Twelve small LEDs sit round the ring of an indoor quadcopter, and they need a cover that spreads their light and takes the first touch of a wall at 1 m/s. The ring's wall has an outer radius of 55.45 mm and ends 30 mm above the floor. Below the LEDs a ledge runs out from it; its edge lies at radius 58.95 mm at a height of 23.85 mm and at 59.15 mm at 24.55 mm. Twelve ribs on the ledge reach radius 58.4 mm at a height of 27.9 mm. The cover goes on from above after the LEDs are soldered, must come off for repair, and may be up to 135 mm across. The craft weighs only 38 g, so every gram counts. 200,000 are needed each year, from tools without side-moving cores.

Translucent PP spreads the light and stretches enough to snap on without screws or glue. The section is part of a round tube, 4.7 mm in outer radius with an even 0.7 mm wall, which makes the ring 120 mm across. It starts beside the top of the ring's wall, curves out over the LEDs and curls 35° under its equator.

The lip's inner radius is 58.6 mm, so it catches 0.6 mm under the 59.15 mm ledge. The ribs support the cover from inside when it meets a wall.

The lip is an undercut in the mould. A separate steel ring outside it drops first, along the opening line, and then the lip can spread by 1.2% and slide off the core on its own curve. A bead on the lip would spoil that slope, so there is none.

The model, in CadQuery:

```python
"""Diffuser. The translucent outer ring. Its wall is even down to the lip, so that it strips off its core on the curl's own slope."""

import math
import cadquery as cq

RING_D, RING_TUBE_R, RING_Z, RING_WALL = 120, 4.7, 25.4, 0.7
RING_CORE_R = RING_D / 2 - RING_TUBE_R
RING_LIP_ANGLE = 36  # sets the point that the lip's cut aims at; the lip ends 35 degrees under the equator, and so snaps 0.6 under the ledge
HOOP_IN = 54.6
HOOP_T = 0.85
STRIP_R = HOOP_IN + HOOP_T + 0.1


def polar(radius, angle):
    return radius * math.cos(math.radians(angle)), radius * math.sin(math.radians(angle))


lip_r, lip_z = polar(2 * RING_TUBE_R, -RING_LIP_ANGLE)
top = RING_Z + 2 * RING_TUBE_R
profile = (
    cq.Sketch()
    .push([(RING_CORE_R, RING_Z)])
    .circle(RING_TUBE_R)
    .circle(RING_TUBE_R - RING_WALL, mode="s")
    .reset()
    .polygon(
        [
            (STRIP_R, RING_Z),
            (RING_CORE_R + lip_r, RING_Z + lip_z),
            (RING_CORE_R + lip_r, top),
            (STRIP_R, top),
            (STRIP_R, RING_Z),
        ],
        mode="i",
    )
)
ring = cq.Workplane("XZ").placeSketch(profile).revolve(360, (0, 0, 0), (0, 1, 0))

result = ring
```
